- Upright carrier for the electrics and vacuum units in a robot's column.
- Datum: the base plate's top, z = 0; x and y from the turning axis.
- Three M3 screws come up through the base at x = 80, y = -135, -75 and -15.
- Towards +x it carries a board (holes 80 x 50, centre y = -103, z = 48) and two rows of units, at y = -128 and -92. Each unit has two M3 holes 28 mm apart; heights z = 140, 183 and 258. They stand up to 30 mm off.
- Towards -x, at x = 60, it carries a clamp for nine moving lines: M3 at y = -74 and 1, z = 278.
- A moving wall passes at x = 100; a fan reaches x = 45; the column's front is at y = -157. Lines arch over the top from z = 310.
- 120 a year.

Everything hangs on one upright face between the fan and the moving wall, and the screws come from below. That makes an L: one sheet of 5052 aluminium, laser-cut and bent once.

The sheet is 3.04 mm thick. That gives an M3 thread six turns, so all 18 holes in the face are tapped directly and need no nuts. It also stiffens the face against the tug of the moving lines near its top.

The face stands at x = 60, as the line clamp asks, 15 mm from the fan. The tallest units then end at x = 93, 7 mm short of the moving wall. It is 158 mm wide, from y = -152 to 6, and 293 mm high, which takes in the clamp and stays under the arching lines.

The foot turns towards +x and is 32 mm deep. Three 4.2 mm holes in it take pressed-in nuts for the screws from below.

CAD program (FreeCAD, mm):

```python
"""Service panel. Here z = 0 is the base plate's underside, 12 mm below the brief's datum."""

import math

import FreeCAD as App
import Part
from FreeCAD import Vector


def grid(xs, ys):
    return [(x, y) for x in xs for y in ys]


def pair(size, middle=0):
    return middle - size, middle + size


BASE_T = 12
PANEL_X, PANEL_T, PANEL_Y, PANEL_TOP, PANEL_FOOT = 60, 3.04, (-152, 6), 305, 32
PANEL_SCREWS = grid([80], (-135, -75, -15))  # from below, into clinch nuts in the panel's foot
BOARD_AT = (-103, 60)
BOARD_HOLES = grid(pair(40), pair(25))
VACUUM_Y, VALVE_Z, GAUGE_Z, FILTER_Z, EAR = (-128, -92), 152, 215, 270, 14
LOOP_Y = -36.5
COMB_Z = 290
COMB_SCREWS = grid(pair(37.5, LOOP_Y), [COMB_Z])
UP = Vector(0, 0, 1)
RIGHT = Vector(1, 0, 0)
FRONT = Vector(0, -1, 0)


def drill(points, d, depth, way=UP):
    """Cylinders that go into a face that looks the given way."""
    return [Part.makeCylinder(d / 2, depth, p, -way) for p in points]


def bent(x, z, foot, top, y, t, r):
    """The section of a bent sheet, from its outer corner, its ends and the inside radius."""
    cx, cz = x + t + r, z + t + r

    def on_bend(radius):
        return Vector(cx - radius * math.sqrt(0.5), y, cz - radius * math.sqrt(0.5))

    outer_top, outer_foot = Vector(x, y, cz), Vector(cx, y, z)
    inner_top, inner_foot = Vector(x + t, y, cz), Vector(cx, y, z + t)
    return Part.Face(Part.Wire([
        Part.LineSegment(Vector(x, y, top), outer_top).toShape(),
        Part.Arc(outer_top, on_bend(r + t), outer_foot).toShape(),
        Part.LineSegment(outer_foot, Vector(foot, y, z)).toShape(),
        Part.LineSegment(Vector(foot, y, z), Vector(foot, y, z + t)).toShape(),
        Part.LineSegment(Vector(foot, y, z + t), inner_foot).toShape(),
        Part.Arc(inner_foot, on_bend(r), inner_top).toShape(),
        Part.LineSegment(inner_top, Vector(x + t, y, top)).toShape(),
        Part.LineSegment(Vector(x + t, y, top), Vector(x, y, top)).toShape(),
    ]))


CLINCH_HOLE = 4.2  # for a self-clinching M3 nut

BOARD_POSTS = [(BOARD_AT[0] + x, BOARD_AT[1] + y) for x, y in BOARD_HOLES]
EAR_SCREWS = [(y + ear, z) for y in VACUUM_Y for z in (VALVE_Z, GAUGE_Z - 20, FILTER_Z) for ear in pair(EAR)]

section = bent(PANEL_X, BASE_T, PANEL_X + PANEL_FOOT, PANEL_TOP, PANEL_Y[1], PANEL_T, PANEL_T)
part = section.extrude(FRONT * (PANEL_Y[1] - PANEL_Y[0]))

foot_points = [Vector(x, y, BASE_T + PANEL_T) for x, y in PANEL_SCREWS]
side_points = [Vector(PANEL_X + PANEL_T, y, z) for y, z in BOARD_POSTS + EAR_SCREWS + COMB_SCREWS]
holes = drill(foot_points, CLINCH_HOLE, PANEL_T) + drill(side_points, 3, PANEL_T, RIGHT)

result = part.cut(Part.makeCompound(holes))
Part.show(result)
```
